The free end of a 12 mm ball screw whips at 3,000 rpm unless it is held, and the only thing around it is the 14 H10 bore of the hollow rod, which slides past at up to 500 mm/s. The screw ends in a ground 6 mm journal; from its shoulder to the retaining clip there are 13.8 mm, of which a 1.6 mm washer takes part. Side load is light, grease is put in at assembly, and air and grease must be able to pass along the rod. 500 a year.

Two motions meet here, turning and sliding, and the bush should separate them. It turns on the 6 mm journal, where the surface speed is π x 6 x 50 = 0.94 m/s; at its outside that would be 2.2 m/s. In the rod it then only slides.

Acetal runs well on greased steel under a light load. The bush is turned and reamed from rod, since 500 a year would not repay a mould. The bore is 6.05 mm and the outside 13.8 mm, so it has 0.2 mm of play in the smallest rod bore. A length of 12 mm leaves 0.2 mm of end play under the washer, so the clip never pinches it.

Four flutes of 1.5 mm radius, 0.9 mm deep, run the full length and let air and grease by. Chamfers of 0.5 mm help it into the rod.

The model, in build123d:

```python
"""Tip bush."""

import math
from build123d import *

LEAD_IN = 0.5
EDGE = 0.3
TIP_D = 6
TIP_BUSH_D, TIP_BUSH_L, TIP_BUSH_BORE, TIP_FLUTE, TIP_FLUTES = 13.8, 12, TIP_D + 0.05, 3, 4  # the screw's ground tip turns in the bush, which only slides in the rod
TIP_FLUTE_AT = 7.5
UP = (Align.CENTER, Align.CENTER, Align.MIN)


def tube_outline(d, bore, length, c=EDGE):
    return [(d, 0, c), (d, length, c), (bore, length, c), (bore, 0, c)]


def broken(outline):
    """The outline's points, with each chamfered corner as two."""
    points = []
    for k, (d, z, *c) in enumerate(outline):
        if not c or not c[0]:
            points.append((d, z))
            continue
        for other in (outline[k - 1], outline[(k + 1) % len(outline)]):
            share = c[0] / math.hypot((other[0] - d) / 2, other[1] - z)
            points.append((d + share * (other[0] - d), z + share * (other[1] - z)))
    return points


def half_section(outline):
    with BuildSketch(Plane.XZ) as section:
        Polygon(*[(d / 2, z) for d, z in broken(outline)], align=None)
    return section.sketch


def disc(d, z0, z1, mode=Mode.ADD):
    with Locations((0, 0, z0)):
        Cylinder(d / 2, z1 - z0, align=UP, mode=mode)


def bore(d, z0, z1):
    disc(d, z0, z1, Mode.SUBTRACT)


with BuildPart() as bush:
    revolve(half_section(tube_outline(TIP_BUSH_D, TIP_BUSH_BORE, TIP_BUSH_L, LEAD_IN)), axis=Axis.Z)
    with PolarLocations(TIP_FLUTE_AT, TIP_FLUTES):
        bore(TIP_FLUTE, 0, TIP_BUSH_L)  # lets air and grease pass inside the rod

result = bush.part
```
